Two of these gears go into each robot, 2,000 a year, each carrying up to 553 N m from a small pinion to the shaft it sits on, at about 90 rpm in oil. The shaft has a 44.06 mm seat that starts at the end face of its own 63 mm pinion, with a 12 x 8 x 18 key sunk 5 mm. Measured from that end face, the driving pinion (14 teeth, module 2, shift +0.3) reaches from 0 to 22 mm at 98 mm from the axis, another wheel turns 1 mm below the face, a bearing ring begins at 23 mm, and flanks cannot be ground.

A 98 mm centre distance at module 2 gives 84 teeth, shifted by -0.3 against the pinion's +0.3. The tooth force is 553 / 0.084 = 6.6 kN, carried on a 20 mm face of case-hardened 16MnCr5.

The press fit drives, and the key backs it up only in part: just 6 mm of its length is straight, and the full 553 N m would crush that at over 1,000 N/mm². With 0.06 mm of interference on 44 mm the seat presses with about 130 N/mm², which at a friction of 0.12 holds about 900 N m on the 91% of the seat that the keyway leaves, 1.6 times the peak.

The 64 mm hub stands 1 mm proud on both sides. Below, it seats on the pinion's end and keeps the teeth 2 mm from the wheel underneath. Above, it ends at 22 mm, 1 mm short of the bearing. Between hub and teeth the disc stays plain, quick to turn.

The teeth are hobbed 0.12 mm thin for growth in hardening.

CAD program (CadQuery, mm):

```python
"""Second wheel. The end face of its shaft's pinion lies at z = 41, and Z points toward the bearing."""

import math
import cadquery as cq


def polar(radius, angle):
    return radius * math.cos(math.radians(angle)), radius * math.sin(math.radians(angle))


second_wheel = 2, 84, -0.3, 20, 42, 0.12  # module, teeth, shift, width, foot, thin
pinion_width, pinion_foot = 40, 1
train_journal = 64
second_seat = 44
key_width, key_height, key_sunk = 12, 8, 5  # DIN 6885 A
second_hub = 64


def toothed(m, z, shift, width, z0, thin):
    """An involute spur gear with a gap on +X."""
    angle = math.radians(20)
    base, tip, root = m * z / 2 * math.cos(angle), m * (z / 2 + 1 + shift), m * (z / 2 - 1.25 + shift)
    involute = lambda a: math.tan(a) - a
    thick = (math.pi / 2 + 2 * shift * math.tan(angle) - thin / m) / z + involute(angle)
    gap = lambda r: 180 / z - math.degrees(thick - involute(math.acos(base / r)))
    foot = max(base, root + 0.35 * m)
    flank = [(r, gap(r)) for r in (foot + (tip - foot) * f for f in (0, 0.12, 0.35, 0.65, 1))]
    land = max(flank[0][1] - math.degrees(0.33 * m / root), 0.05)
    heel = root + 0.1 * m, land + 0.68 * (flank[0][1] - land)

    outline = cq.Workplane("XY", origin=(0, 0, z0)).moveTo(*polar(foot, -flank[0][1]))
    for k in range(z):
        at = lambda r, a: polar(r, 360 * k / z + a)
        rise, fall = [at(r, a) for r, a in flank], [at(r, 360 / z - a) for r, a in reversed(flank)]
        outline = (
            outline.spline([at(heel[0], -heel[1]), at(root, 0), at(*heel), rise[0]], includeCurrent=True)
            .spline(rise[1:], includeCurrent=True)
            .threePointArc(at(tip, 180 / z), fall[0])
            .spline(fall[1:], includeCurrent=True)
        )
    return outline.close().extrude(width)


low = pinion_foot + pinion_width
hub = (
    cq.Workplane("XY", origin=(0, 0, low))
    .circle(second_hub / 2)
    .extrude(train_journal - 1 - low)
    .faces(">Z")
    .edges()
    .chamfer(1)
)

# A keyway on +X through the hub.
keyway_top = second_seat / 2 - key_sunk + key_height + 0.3
keyway = cq.Workplane("XY").box(keyway_top, key_width, train_journal, centered=(False, True, False))

result = (
    toothed(*second_wheel)
    .union(hub)
    .faces(">Z")
    .workplane(origin=(0, 0, 0))
    .hole(second_seat)
    .faces("<Z or >Z")
    .edges(cq.selectors.RadiusNthSelector(0))
    .chamfer(0.5)
    .cut(keyway)
)
```
